- Top plate of a side-clamping gripper on a robot: everything else hangs from it or stands on it. Light weight counts.
- Datum: tool axis, at the plate's top face; x toward the fixed jaw.
- Above: adapter with a 31.5 spigot, four M6 on a 50 circle at 45°, a 6 mm pin at 90°.
- Below: two rails at y = ±45, five M3 each from x = -105 to -5; two ribs at y = ±95, M4 threads at x = -98, -66, -25, 35, 75.
- Fixed jaw: a plate standing at x = 118.
- On top: four units, each on two M4 screws 20 apart along x, at (100, ±112), (54, -83), (4, 110); a hood, M4 at x = -104 and -70, y = ±116.
- Hoses pass at (32, -47) and (108, -47) in grommets for 7 mm holes, leads at (48, 80) in one for 12 mm.
- Load: gripping bends it with 43 N m about y.
- Damp hall. 300 a year.

The plate must be wide for the units yet stiff against 43 N m, and it counts against the robot's payload. A flat 4 mm sheet 270 wide has a second moment of only 1,440 mm⁴. Folding a 34 mm skirt down each long side raises that to about 76,000.

5052-H32 folds without cracking at an inside radius of 5. It is laser cut, folded, drilled, tumbled and anodised.

An arch 16 high is cut in each skirt, and the skirts taper at the sliding jaw's end. The arches are the weak section: about 11,500 mm⁴ is left, which gives 57 MPa if the ribs carry nothing. They stay below the bend. Cut plain, they would leave two square corners on each skirt's lower edge, at x = 35 and 97, where a hand can strike them: these are rounded to a radius of 3, since an arch's side is straight for only 4.

The rails' M3 and the hood's M4 threads go straight into the 4 mm sheet. The ribs' screws are countersunk from above, so that units and hoses can lie over them. The plate ends at x = 118, flush against the fixed jaw.

CAD program (OpenSCAD, mm):

```openscad
// Gripper frame. The origin is on the tool axis at the adapter's upper face, so the plate's top face lies at z = -6.

$fn = 96;
eps = 0.1;

CLEAR_4 = 4.5;
CLEAR_6 = 6.6;
SINK = 0.2;  // countersunk heads lie this far under the face
// ISO 9409-1-50-4-M6
TOOL_PCD = 50;
TOOL_RECESS = 31.5;
TOOL_PIN = 6;
ADAPTER_T = 6;
FRAME_X = [-120, 118];
FRAME_W = 270;
FRAME_T = 4;
FRAME_SKIRT = 34;
FRAME_R = 5;
// in each skirt; it stays under the bend
ARCH_X = 66;
ARCH_W = 62;
ARCH_H = 16;
ARCH_R = 12;
SKIRT_TAPER = 45;  // length over which each skirt rises toward the sliding jaw
HOOD_W = 206;
HOOD_FOOT = 22;
HOOD_SCREWS_X = [-104, -70];
FRAME_Z = -ADAPTER_T - FRAME_T;  // its underside
CORNER_R = 8;  // of the skirts' lower corners, but for those at the arches' feet
ARCH_FOOT_R = 3;  // of the corners at the arches' feet; it must stay under the straight part of an arch's side, ARCH_H - ARCH_R
RAIL_Y = 45;
RAIL_X = -55;
RAIL_PITCH = 25;
RIB_Y = 95;
RIB_SCREWS_X = [-25, 35, 75];
RIB_TAIL_SCREWS_X = [-98, -66];
// where hoses and leads pass the frame
HOSE_X = [32, 108];
HOSE_Y = -47;
LEAD_HOLE = [48, 80];
REGULATOR_AT = [100, 112];
CHECK_VALVE_AT = [100, -112];
VALVE_AT = [54, -83];
JUNCTION_AT = [4, 110];
UNIT_SCREWS = 20;  // pitch of the two screws under each of these
HOSE_GROMMET_HOLE = 7;
LEAD_GROMMET_HOLE = 12;

y = FRAME_W / 2;
top = -ADAPTER_T;
low = -ADAPTER_T - FRAME_SKIRT;

function countersink(size) = 2.24 * size + 2 * SINK;

// Rounds the outer corners of a flat shape.
module rounded(r) {
    offset(r = r) offset(delta = -r) children();
}

// A block's section with rounded upper corners, reaching well below the skirts.
module block_section(half_width, upper, lower, r) {
    rounded(r)
        translate([-half_width, lower])
            square([2 * half_width, upper - lower]);
}

// The section of the bent sheet, in y and z.
module bent() {
    difference() {
        block_section(y, top, low - 20, FRAME_R + FRAME_T);
        block_section(y - FRAME_T, top - FRAME_T, low - 40, FRAME_R);
    }
}

// The side view of the skirts, in x and z, open toward the top.
module skirt_outline() {
    above = top + 2 * CORNER_R;
    rounded(ARCH_FOOT_R)
        difference() {
            rounded(CORNER_R)
                polygon([
                    [FRAME_X[0], above],
                    [FRAME_X[0], low + ARCH_H],
                    [FRAME_X[0] + SKIRT_TAPER, low],
                    [FRAME_X[1], low],
                    [FRAME_X[1], above]
                ]);
            translate([ARCH_X, low])
                rounded(ARCH_R)
                    square([ARCH_W, 2 * ARCH_H], center = true);
        }
}

module tray() {
    intersection() {
        translate([FRAME_X[0] - 1, 0, 0])
            rotate([90, 0, 90])
                linear_extrude(FRAME_X[1] - FRAME_X[0] + 2)
                    bent();
        rotate([90, 0, 0])
            linear_extrude(FRAME_W + 2, center = true)
                skirt_outline();
    }
}

// A hole through the plate.
module hole(at, d) {
    translate([at[0], at[1], FRAME_Z - eps])
        cylinder(h = FRAME_T + 2 * eps, d = d);
}

// A hole through the plate for a countersunk M4 screw from above.
module sunk_hole(at) {
    depth = (countersink(4) - CLEAR_4) / 2;
    hole(at, CLEAR_4);
    translate([at[0], at[1], top - depth])
        cylinder(h = depth + eps, d1 = CLEAR_4, d2 = countersink(4) + 2 * eps);
}

module tool_holes() {
    hole([0, 0], TOOL_RECESS + 0.2);
    for (a = [45 : 90 : 315])
        hole(TOOL_PCD / 2 * [cos(a), sin(a)], CLEAR_6);
    hole([0, TOOL_PCD / 2], TOOL_PIN + 0.2);
}

module rail_holes() {
    for (way = [-1, 1], k = [-2 : 2])
        hole([RAIL_X + RAIL_PITCH * k, way * RAIL_Y], 3);
}

module unit_holes() {
    for (at = [REGULATOR_AT, CHECK_VALVE_AT, VALVE_AT, JUNCTION_AT], way = [-1, 1])
        hole(at + [way * UNIT_SCREWS / 2, 0], CLEAR_4);
}

module rib_holes() {
    for (way = [-1, 1], x = concat(RIB_SCREWS_X, RIB_TAIL_SCREWS_X))
        sunk_hole([x, way * RIB_Y]);
}

module hood_holes() {
    for (x = HOOD_SCREWS_X, way = [-1, 1])
        hole([x, way * (HOOD_W / 2 + HOOD_FOOT - 9)], 4);
}

module grommet_holes() {
    for (x = HOSE_X)
        hole([x, HOSE_Y], HOSE_GROMMET_HOLE);
    hole(LEAD_HOLE, LEAD_GROMMET_HOLE);
}

difference() {
    tray();
    tool_holes();
    rail_holes();
    unit_holes();
    rib_holes();
    hood_holes();
    grommet_holes();
}
```
